- Closes the top of a welded stand that carries a swinging robot arm.
- Datum: the swing axis, on the deck's underside.
- Below: a frame of 120 mm wide tubes, centred at x = ±383 and y = ±398. Plates round its corners have outer faces at x = ±443 and y = ±458 and an 18 mm outside radius.
- Above: a 20 mm plate, welded on, with eight M20 threads on a 640 mm circle, the first at 22.5°. It spreads the bolts' load to the frame. The threads are drilled and tapped after welding.
- The robot's round base, 510 mm across, hangs through both plates.
- A switch lead passes at 332 mm radius, 225°, through a 21 mm hole.
- Loads: 30 kN m tilting; 35 kN m twisting in a crash.
- Hands touch the edges. 400 needed yearly.

This is a flat plate with holes, so it is laser-cut from 10 mm S235. The plate above takes the bolts; the deck ties the four tubes together against twisting.

The outline is 886 × 916 mm with 18 mm corners, flush with the corner plates. The 520 mm bore leaves 5 mm all round the robot's base.

The eight holes on the bolt circle are 26 mm, not 20. Drill and tap come through the upper plate into free space, and the deck needs no thread of its own. The switch lead has its 21 mm hole.

Outline and bore get a 0.5 mm chamfer on both sides, because hands reach them during installation.

The part in build123d (millimetres):

```python
"""Deck."""

from collections import namedtuple
from build123d import *

EDGE_CHAMFER = 0.5
Ring = namedtuple("Ring", "count size pcd start")      # a circle of screws
BASE_RING = Ring(8, 20, 640, 22.5)
LEG = 120
LEG_X = 375
LEG_Y = 390
CORNER_T = 8
CORNER_BEND = 10
DECK_T = 10
DECK_HOLE = 520
DECK_BOLT_HOLE = 26


def around(ring):
    return PolarLocations(ring.pcd / 2, ring.count, ring.start)


ZONE_ANGLE, ZONE_R, ZONE_HOLE = 225, 332, 21
ZONE_SWITCH = Rot(0, 0, ZONE_ANGLE) * Pos(ZONE_R, 0, 0)
broken = True

with BuildPart() as deck:
    with BuildSketch():
        RectangleRounded(2 * (LEG_X + CORNER_T) + LEG, 2 * (LEG_Y + CORNER_T) + LEG, CORNER_BEND + CORNER_T)
        Circle(DECK_HOLE / 2, mode=Mode.SUBTRACT)
    extrude(amount=DECK_T)
    if broken:
        chamfer(deck.faces().filter_by(Plane.XY).edges(), EDGE_CHAMFER)
    with around(BASE_RING):
        Hole(DECK_BOLT_HOLE / 2)
    with Locations(ZONE_SWITCH):
        Hole(ZONE_HOLE / 2)

result = deck.part
```
